This is the ball store and main body of a table tennis robot that hangs on a table's end. Datum: x = 0 in the middle, y = 0 on the front rim plate's outer face, z = 0 at the bottom.

- Holds about 80 balls of 40 mm and lets them roll to the middle.
- Two steel rim plates, 2 mm thick, outer faces at y 0 and 290, z 150 to 190. M4 screws at x ±31 and ±58, z 159 and 178; one more at the back at x 0, z 159.
- Wing hinges need the plates' inner faces free beyond x ±98.
- A feeder stands inside at z 5.5, 90 wide, y 78 to 272. Its foot ends at y 260; it reaches y 272 only from z 72 up. Its screws come from below at x ±27.5, y 141 and 249.
- A collector plate over the feeder fills the well's mouth, its edge at z 108, and leads the balls down to the feeder. Above the tray's sides, the wings' nets hold the heap in.
- Left side, low down: a rocker switch (19.2 × 12.9 cut-out) and an M8 power jack.
- A clip for the lead sits on a post at x -54, y 190, z 16, held by a 2.9 tapping screw.
- Only the front plate is held. It carries 62 N of weight and a 100 N hand, both at y 145.
- Dry halls. 4,000 a year.

The store must be wide for balls, deep for the feeder, and strong where it hangs. I mould it in ABS: one shot gives tray, well, ribs and screw seats, and 4,000 a year pays for the mould.

- A shallow tray, 324 mm wide, falls at about 9 degrees to a narrower well, so balls roll in from the sides.
- The well's walls are about 3.6 mm thick and taper, so it leaves the core easily.
- Front and back walls rise to z 186 behind the rim plates. They narrow to x ±96 and less beside the hinges.
- All load enters at the front wall, and the tray overhangs the well there. Eight ribs run down from z 184, six of them on along the well's wall; four more stand at the back. I estimate 21 MPa at their feet, to be tested.
- The left wall has a flat recess, about 2 mm thick, for switch and jack.
- Slides form the two rim faces and the switch panel.

CAD program (FreeCAD, mm):

```python
"""Bucket."""

import math

import FreeCAD as App
import Part
from FreeCAD import Vector

WALL = 2
DRAFT = 0.6
PILOT = 2.3
M4_CLEAR = 4.5
DEPTH = 290
MID_Y = DEPTH / 2
ENDS = ((0, 1), (DEPTH, -1))  # the outer face of each rim plate, and the way inward
RIM_W = 300
RIM_T = 2
RIM_ROWS = (159, 178)
HOOK_X = 31
BUCKET_SCREW_X = 58
POLE_SCREW_Z = RIM_ROWS[0]
BUCKET_Z, FLOOR_Z, TRAY_TOP, UPSTAND_TOP = 2.5, 5.5, 134, 186
BUCKET_OUT = [(BUCKET_Z, 60, 41, 273, 41), (105, 77, 31, 280, 51), (116, 142.5, 8, 284, 37), (127.5, 161.7, RIM_T, DEPTH - RIM_T, 40), (TRAY_TOP, 162, RIM_T, DEPTH - RIM_T, 40)]
BUCKET_IN = [(FLOOR_Z, 56.9, 44.3, 269.7, 37.7), (108.3, 73.8, 34.3, 276.7, 47.6), (119.4, 141.2, 10.5, 281.4, 34.5), (129.4, 158.5, 4.7, 285.3, 37), (TRAY_TOP, 158.8, 4.6, 285.4, 37)]
UPSTAND_T = (2.6, 2)  # at its root and at its top
RIB_T, RIB_TOP, RIB_HEAD, RIB_KNEE = 1.5, 184, 14, 126  # the ribs that carry the overhang into the well
RIB_ANKLE, RIB_TOE, RIB_BLEND = 106, 88, 40  # their feet run out along the well's wall, under the collector
RIBS = (((7, 40, 42, 44), (21, 40, 44, 48), (44.5, 46, 54, 62), (75, 56, 90, 150)), ((44.5, 22, 25, 27), (75, 32, 56, 80)))  # front and back: x, and reach at knee, ankle and toe
PANEL_X, PANEL_Y, PANEL_H = -58, (92, 156), 50  # recess for switch and jack
SWITCH_Y, JACK_Y, INLET_Z = 110, 140, 30
JACK_HOLE = 8.2  # 5.5 x 2.1 jack, M8
SWITCH_HOLE = (SWITCH_Y - 9.6, SWITCH_Y + 9.6, INLET_Z - 6.45, INLET_Z + 6.45)  # KCD1 rocker cut-out
CLIP_POST = (-54, 190)
CLIP_Z = 16
COLUMN_Y = 235
PICKUP_R = 30
FEED_Y = COLUMN_Y - PICKUP_R
LUG_X = 27.5
FOOT_LUGS = (-64, 44)
SIDES = (1, -1)


def outline(*corners):
    """A closed wire through corners (x, y, z), or (x, y, z, radius) where they are rounded."""
    points = [Vector(*c[:3]) for c in corners]
    stops = []
    for i, corner in enumerate(corners):
        point = points[i]
        if len(corner) < 4:
            stops.append([point])
            continue
        radius = corner[3]
        back = (points[i - 1] - point).normalize()
        ahead = (points[(i + 1) % len(points)] - point).normalize()
        half = back.getAngle(ahead) / 2
        reach = radius / math.tan(half)
        middle = point + (back + ahead).normalize() * (radius / math.sin(half) - radius)
        stops.append([point + back * reach, middle, point + ahead * reach])
    edges = []
    for i, stop in enumerate(stops):
        if len(stop) == 3:
            edges.append(Part.Arc(*stop).toShape())
        edges.append(Part.LineSegment(stop[-1], stops[(i + 1) % len(stops)][0]).toShape())
    return Part.Wire(edges)


def plan(z, half, front, back, radius):
    """A symmetric plan with rounded corners."""
    return outline((-half, front, z, radius), (half, front, z, radius), (half, back, z, radius), (-half, back, z, radius))


def tub(rows):
    """A body lofted through rows of (height, plan)."""
    return Part.makeLoft([plan(*row) for row in rows], True, True)


def prism(wire, x=0, y=0, z=0):
    """The outline extruded along (x, y, z)."""
    return Part.Face(wire).extrude(Vector(x, y, z))


def peg(d, start, end, draft=0):
    """A round of diameter d at start, narrowing by the draft toward end."""
    start, end = Vector(*start), Vector(*end)
    axis = end - start
    high = axis.Length
    if draft:
        return Part.makeCone(d / 2, d / 2 - high * math.tan(math.radians(draft)), high, start, axis)
    return Part.makeCylinder(d / 2, high, start, axis)


BUCKET_SCREWS = [(z, side * BUCKET_SCREW_X) for side in SIDES for z in RIM_ROWS]
HOOK_SCREWS = [(z, side * HOOK_X) for side in SIDES for z in RIM_ROWS]
POLE_SCREWS = HOOK_SCREWS + [(POLE_SCREW_Z, 0)]
WALL_SCREWS = (BUCKET_SCREWS + HOOK_SCREWS, BUCKET_SCREWS + POLE_SCREWS)  # front and back
FOOT_SCREWS = [(side * LUG_X, FEED_Y + y) for side in SIDES for y in FOOT_LUGS]
BUCKET_MID = [[(a + b) / 2 for a, b in zip(*rows)] for rows in zip(BUCKET_OUT, BUCKET_IN)] + [[UPSTAND_TOP, 160.4, 3.3, 286.7, 38.5]]
UPSTAND = [(-120, TRAY_TOP), (120, TRAY_TOP), (118, 149.5), (96, 149.5), (92, UPSTAND_TOP), (-92, UPSTAND_TOP), (-96, 149.5), (-118, 149.5)]


def panel_recess(grown=0):
    """The flat place for switch and jack in the well's left wall."""
    y0, y1 = PANEL_Y[0] - grown, PANEL_Y[1] + grown
    top = PANEL_H + grown
    end = PANEL_X + grown + (1 if grown else 0)
    recess = prism(outline((-90, y0 - 2, 0), (-90, y1 + 2, 0), (-90, y1, top, 4), (-90, y0, top, 4)), x=end + 90)
    if not grown:
        return recess
    x = PANEL_X + grown + 0.3
    lean = 60 * math.tan(math.radians(DRAFT))
    return recess.common(prism(outline((-100, 0, 0), (x, 0, 0), (x - lean, 0, 60), (-100, 0, 60)), y=DEPTH))


def bucket_ribs():
    top = RIB_T / 2
    root = top + RIB_TOP * math.tan(math.radians(0.52))
    ribs = []
    for (face, way), reaches in zip(ENDS, RIBS):
        for side in SIDES:
            for x, knee, ankle, toe in reaches:
                x *= side
                edge = ((0, 0), (toe + 2, 0), (toe, RIB_TOE), (ankle, RIB_ANKLE, RIB_BLEND), (knee, RIB_KNEE, RIB_BLEND), (RIB_HEAD, RIB_TOP), (0, RIB_TOP))
                side_view = outline(*((x - 5, face + way * y, *rest) for y, *rest in edge))
                slab = outline((x - root, 0, 0), (x + root, 0, 0), (x + top, 0, RIB_TOP), (x - top, 0, RIB_TOP))
                ribs.append(prism(side_view, x=10).common(prism(slab, y=DEPTH)))
    return ribs


bucket = tub(BUCKET_OUT).cut(panel_recess())
bucket = bucket.cut(tub(BUCKET_IN).cut(panel_recess(WALL)))

upstand = prism(outline(*((x, 0, z) for x, z in UPSTAND)), y=DEPTH)
for face, way in ((RIM_T, 1), (DEPTH - RIM_T, -1)):
    x = -RIM_W / 2
    wedge = outline((x, face, TRAY_TOP), (x, face + way * UPSTAND_T[0], TRAY_TOP), (x, face + way * UPSTAND_T[1], UPSTAND_TOP), (x, face, UPSTAND_TOP))
    bucket = bucket.fuse(prism(wedge, x=RIM_W).common(upstand))

middle = tub(BUCKET_MID)
bucket = bucket.multiFuse([rib.common(middle) for rib in bucket_ribs()])

feet = [(x, y) for x in (-52, 52) for y in (75, 240)]
bosses = [peg(12, (x, y, BUCKET_Z), (x, y, 0), 3) for x, y in feet]
holes = [peg(9, (x, y, 0), (x, y, BUCKET_Z), 3) for x, y in feet]
bosses.append(peg(6, (0, MID_Y, BUCKET_Z), (0, MID_Y, 0), 2))

x, y = CLIP_POST
lean = (CLIP_Z - 1 - FLOOR_Z) * math.tan(math.radians(1))
web = outline((x - 5, y - 1, FLOOR_Z), (x - 5, y + 1, FLOOR_Z), (x - 5, y + 1 - lean, CLIP_Z - 1), (x - 5, y - 1 + lean, CLIP_Z - 1))
bosses.append(prism(web, x=5))
bosses.append(peg(5.6, (x, y, FLOOR_Z), (x, y, CLIP_Z), DRAFT))
holes.append(peg(PILOT + 0.1, (x, y, CLIP_Z), (x, y, FLOOR_Z), DRAFT))  # cored hole for the 2.9 tapping screw

for (face, way), spots in zip(ENDS, WALL_SCREWS):
    holes += [peg(M4_CLEAR + 0.5, (x, face, z), (x, face + way * 6, z)) for z, x in spots]
holes += [peg(3.6, (x, y, BUCKET_Z), (x, y, FLOOR_Z)) for x, y in FOOT_SCREWS]
holes.append(peg(JACK_HOLE, (PANEL_X - 1, JACK_Y, INLET_Z), (PANEL_X + 4, JACK_Y, INLET_Z)))
y0, y1, z0, z1 = SWITCH_HOLE
holes.append(Part.makeBox(5, y1 - y0, z1 - z0, Vector(PANEL_X - 1, y0, z0)))

bucket = bucket.multiFuse(bosses)
for hole in holes:
    bucket = bucket.cut(hole)

result = bucket.removeSplitter()
Part.show(result)
```
